Inside a robot's forearm, one of three nested shafts drives the wrist's bend axis; this is its long middle piece. At each end a splined end piece of 42CrMo4 with a spigot 25.36 mm across and 20 mm long is welded in, and the two shoulders stand 1,073 mm apart. Outside, it turns within a shaft whose narrowest bore is 37 mm. Inside runs a separate, solid 17.5 mm shaft at up to 2,000 rpm, steadied halfway by a bronze bush of 24.8 mm outside that is bonded into this piece. It carries 90 N m at peak and turns at about 1,300 rpm. 400 a year.

With a 37 mm bore outside and a 24.8 mm bush inside, a drawn tube of 34.9 mm with a 5 mm wall fits. It leaves 1 mm all round at the tightest place, and the bush slides in with 0.12 mm of play for the compound.

At 90 N m the tube is twisted with only 15 MPa, so plain S355 will do, and it welds well. The 42CrMo4 of the end pieces does not: the joint is preheated to about 250 °C and cooled slowly, or it may crack beside the weld. Whirling matters more on such a length. Over the 1.15 m between the spline ends, the tube alone would whirl near 3,900 rpm. The inner shaft hangs on it through the bush and brings that down to about 3,250 rpm. This is still 2.5 times the tube's running speed and 1.6 times the inner shaft's, so it needs no bearing of its own along the way.

It is sawn to length. Each end gets a bored seat of 25.4 mm, 21 mm deep, which centres the end piece for its weld.

CAD program (build123d, mm):

```python
"""J5 drive tube."""

import math
from collections import namedtuple
from build123d import *

X, Y, Z = (1, 0, 0), (0, 1, 0), (0, 0, 1)
Spline = namedtuple("Spline", "module count bore")  # involute, centred on its flanks; bore: of the hub
DRAFT = 1
SHAFT_MODULE, TUBE_WALL, END_NECK, END_SPIGOT = 0.8, 5, 8, 20
J5_SPLINE = Spline(SHAFT_MODULE, 41, 32)
Shaft = namedtuple("Shaft", "d start end spline length seat bore")  # drawn stock with a splined end welded into each seat; length, bore: of that end
J5_SHAFT = Shaft(34.925, -111, 1044, J5_SPLINE, 33, 25.4, 20)


def between_ends(shaft):
    return shaft.start + shaft.length + END_NECK, shaft.end - shaft.length - END_NECK


def disc(u, v, r):
    return Face(Wire.make_circle(r, Plane((u, v, 0))))


def laid(face, axis, level):
    """An outline across an axis: (u, v) is (y, z) across X, (x, z) across Y and (x, y) across Z."""
    return Pos(Vector(axis) * level) * ({X: Plane.YZ, Y: Plane.XZ, Z: Plane.XY}[axis] * face)


def slab(face, axis, start, end, edge=0, draft=DRAFT):
    """An outline drawn out from start to end, with draft and a rounded far edge."""
    way = Vector(axis) * math.copysign(1, end - start)
    face = laid(face, axis, start)
    with BuildPart() as body:
        extrude(face if face.normal_at().dot(way) > 0 else -face, abs(end - start), dir=way, taper=draft)
        if edge:
            fillet(body.faces().sort_by(Axis((0, 0, 0), way))[-1].edges(), edge)
    return body.part


def prism(face, axis, start, end):
    return slab(face, axis, start, end, draft=0)


def rod(d, axis, start, end, u=0, v=0):
    return prism(disc(u, v, d / 2), axis, start, end)


def cut(*bodies):
    for body in bodies:
        add(body, mode=Mode.SUBTRACT)


def end_seats(shaft):
    start, end = between_ends(shaft)
    return (start, start + END_SPIGOT + 1), (end - END_SPIGOT - 1, end)


shaft = J5_SHAFT

with BuildPart() as tube:
    add(rod(shaft.d, Z, *between_ends(shaft)))
    cut(rod(shaft.d - 2 * TUBE_WALL, Z, *between_ends(shaft)), *[rod(shaft.seat, Z, *seat) for seat in end_seats(shaft)])

result = tube.part
```
